Base of a driverless carrier's frame; 120 a year. Datum: underside, below the drive axle's middle; x right, y rear, mm.
- Room: 996 x 1,350, corners R77.
- Walls stand on it: 6 thick at x ±305; at y −397 (6), −267 (6), 394 (12). Their tabs are 40 long, at y ±310 on the first two and x ±266 on the others.
- Wheels 200 x 70 at x ±385, axle 72 up, enter from below 50 further out. Their 132 drive flanges start at x ±314. Both swing 16 up and down on their rockers.
- Casters at (±350, −540), (±350, 500) sweep R93.
- Charging nose 130 x 40 at (0, 615); speaker 60 at (255, −105).
- M5: (±62, −104), (±76, 615), (±16, −611), (−150, 415), (±240/±400, ±651.5), (±474.5, ±140/±400).
- M4: (±272, 172.5/212.5), (80/260, 350), (−175/−95, −98), (255, −147/−63).
- 6 mm camera dowels: (±35, −597).
- Carries a 21.5 kg battery and 10 kg of electrics; the walls carry the payload.

Nearly everything here is a hole in the right place, so the plate is laser cut from 5 mm S355, 986 x 1,340 mm. The walls carry the payload; the plate closes their box from below and gives M5 screws six turns of thread.

Slots 0.4 mm larger than the walls' tabs locate the walls for welding, so the plate is also the frame's jig. The 204 mm caster holes leave 9 mm round the sweep. Each wheel window runs from x 309 to 476: 5 mm inside the drive flange, and 6 mm outside the wheel as it comes up 50 mm outboard. Two side windows and one at the rear are cut too. About 38 kg remains.

The camera's dowel holes are reamed to 6.1 mm, so the pins lift out. The plate is too long to tumble, so its cut edges are broken 0.3 mm by hand, before welding and coating.

The model, in CadQuery:

```python
"""Floor plate."""

import math
import cadquery as cq

LENGTH = 1356
WIDTH = 1002
EDGE_BREAK = 0.3  # on the cut edges of plates too long for the tumbler, brushed by hand before they are welded and coated
SMALL_HOLE = 15  # drilled holes and their countersinks are smaller
SLOT_PLAY = 0.4  # of a laser-cut opening round what is welded into it
CORNER = 80
WALL = 3
LEAN = 5  # degrees that the skirt round the plate leans in as it rises
SKIRT_Z = 28
CATCH_X = (240, 400)
CATCH_Y = (140, 400)
CATCH_SCREW_IN = 18
STUD_FOOT = (24, 24, 3)
GROMMET_FLANGE = (16, 2)
INSET_PLAY = 0.5  # round the charging nose
MOUNT_Y, MOUNT_SCREW = -633, (16, 22)  # the low camera's mount
MOUNT_DOWEL_AT, MOUNT_DOWEL_SEAT = (35, 36), 6.1  # ISO 2338
FLOOR_Z, FLOOR_T, FLOOR_IN = 28, 5, 8
BED_Z = FLOOR_Z + FLOOR_T
CORE_X = 308
CORE_Y = 400
WEB_T = 6
REAR_T = 12
TENON, TENON_X, TENON_Y = (40, 4), 266, 310
WHEEL_WINDOW_X, SIDE_WINDOW_X, SIDE_WINDOW_Y = (309, 476), (322, 455), (-417, -127)  # in the floor plate; the reducer's flange dips 5 clear of the first
WHEEL_D = 200
PIVOT_Y = -300
BLOCK = 60
CASTER_X = 350
CASTER_Y = (-540, 500)
CASTER_D = 100
TRAIL = 38
CASTER_SPOTS = [(s * CASTER_X, y) for y in CASTER_Y for s in (-1, 1)]
BATTERY = (400, 260, 145)
BATTERY_BOSS = (150, 40, 20)
BATTERY_Y = BATTERY_BOSS[2] + BATTERY[1] / 2 - CORE_Y
SOCKET = (110, 30, 60)
SOCKET_EAR = 62
SOCKET_Y = BATTERY_Y + (BATTERY[1] + SOCKET[1]) / 2 + 1
HEAT_Y = 192.5
HEAT_SCREW = (272, 20)
GEAR_EAR = 40
DUMP_AT = (170, 350)
DUMP_EAR = 90
MAIN_FUSE_AT = (-135, -98)  # beside the battery's socket; it is reached with the pack out
SPEAKER_AT, SPEAKER_EAR, SPEAKER_CONE = (255, -105), 42, 60
CHARGE_NOSE = (130, 40)
CHARGE_Y = 615
CHARGE_SCREW_X = 76
CONTACT_R = 5
STRAP_AT = (-150, 415)
SIDES = (-1, 1)


def cos(degrees):
    return math.cos(math.radians(degrees))


def tan(degrees):
    return math.tan(math.radians(degrees))


def four(x, y):
    return [(i * x, j * y) for j in SIDES for i in SIDES]


def rounded(spots, width, height, radius):
    return cq.Workplane("XY").pushPoints(spots).rect(width, height).extrude(FLOOR_T).edges("|Z").fillet(radius)


def outline(inset):
    """The body's plan, so far inside its widest."""
    return rounded([(0, 0)], WIDTH - 2 * inset, LENGTH - 2 * inset, CORNER - inset)


CATCH_IN = (WALL + STUD_FOOT[2] + GROMMET_FLANGE[1]) / cos(LEAN)  # from the skirt's outer face to a hem bracket's


def opening_for(size):
    return [side + 2 * INSET_PLAY for side in size]


MOUNT_SCREWS, MOUNT_DOWELS = ([(s * x, MOUNT_Y + y) for s in SIDES] for x, y in (MOUNT_SCREW, MOUNT_DOWEL_AT))
MIDDLE_Y = PIVOT_Y + BLOCK / 2  # front face of the middle bulkhead
BULKHEAD_FACES = [(-CORE_Y, WEB_T), (MIDDLE_Y, WEB_T), (CORE_Y - REAR_T, REAR_T)]
DUMP_SCREWS = [(DUMP_AT[0] + s * DUMP_EAR, DUMP_AT[1]) for s in SIDES]
HEAT_SCREWS = [(x, HEAT_Y + y) for x, y in four(*HEAT_SCREW)]
CHARGE_SCREWS = [(s * CHARGE_SCREW_X, CHARGE_Y) for s in SIDES]
SOCKET_SCREWS = [(s * SOCKET_EAR, SOCKET_Y) for s in SIDES]
MAIN_FUSE_SCREWS = [(MAIN_FUSE_AT[0] + s * GEAR_EAR, MAIN_FUSE_AT[1]) for s in SIDES]
SPEAKER_SCREWS = [(SPEAKER_AT[0], SPEAKER_AT[1] + s * SPEAKER_EAR) for s in SIDES]

CATCH_SCREW_INSET = (BED_Z - SKIRT_Z) * tan(LEAN) + CATCH_IN + CATCH_SCREW_IN  # from the body's widest
CATCH_SCREWS = [spot for x in CATCH_X for spot in four(x, LENGTH / 2 - CATCH_SCREW_INSET)]
CATCH_SCREWS += [spot for y in CATCH_Y for spot in four(WIDTH / 2 - CATCH_SCREW_INSET, y)]

wheel_windows = rounded(
    [(s * sum(WHEEL_WINDOW_X) / 2, 0) for s in SIDES],
    WHEEL_WINDOW_X[1] - WHEEL_WINDOW_X[0], WHEEL_D + 14, 12,
)  # the wheel comes in from below
side_windows = rounded(
    [(s * sum(SIDE_WINDOW_X) / 2, sum(SIDE_WINDOW_Y) / 2) for s in SIDES],
    SIDE_WINDOW_X[1] - SIDE_WINDOW_X[0], SIDE_WINDOW_Y[1] - SIDE_WINDOW_Y[0], 20,
)

# outline and laser-cut openings
plate = (
    outline(FLOOR_IN)
    .cut(wheel_windows)
    .cut(side_windows)
    .cut(rounded([(0, 500)], 420, 130, 25))
    .cut(rounded([(0, CHARGE_Y)], *opening_for(CHARGE_NOSE), CONTACT_R + INSET_PLAY))
    .pushPoints(CASTER_SPOTS).circle(TRAIL + CASTER_D / 2 + 14).cutThruAll()
    .pushPoints([SPEAKER_AT]).circle((SPEAKER_CONE + 4) / 2).cutThruAll()
    .pushPoints(four(CORE_X - WEB_T / 2, TENON_Y)).rect(WEB_T + SLOT_PLAY, TENON[0] + SLOT_PLAY).cutThruAll()
)
for y, t in BULKHEAD_FACES:
    plate = (
        plate.pushPoints([(s * TENON_X, y + t / 2) for s in SIDES])
        .rect(TENON[0] + SLOT_PLAY, t + SLOT_PLAY)
        .cutThruAll()
    )
plate = plate.faces("|Z").edges().chamfer(EDGE_BREAK)

# drilled holes
plate = (
    plate
    .pushPoints([*SOCKET_SCREWS, *CHARGE_SCREWS, STRAP_AT, *CATCH_SCREWS, *MOUNT_SCREWS]).circle(5 / 2).cutThruAll()
    .pushPoints(SPEAKER_SCREWS + HEAT_SCREWS + DUMP_SCREWS + MAIN_FUSE_SCREWS).circle(4 / 2).cutThruAll()
    .pushPoints(MOUNT_DOWELS).circle(MOUNT_DOWEL_SEAT / 2).cutThruAll()
)
plate = (
    plate.faces("<Z").edges()
    .filter(lambda e: e.IsClosed() and e.Length() < math.pi * SMALL_HOLE)
    .chamfer(EDGE_BREAK)  # where drills and taps come out
)

result = plate
```
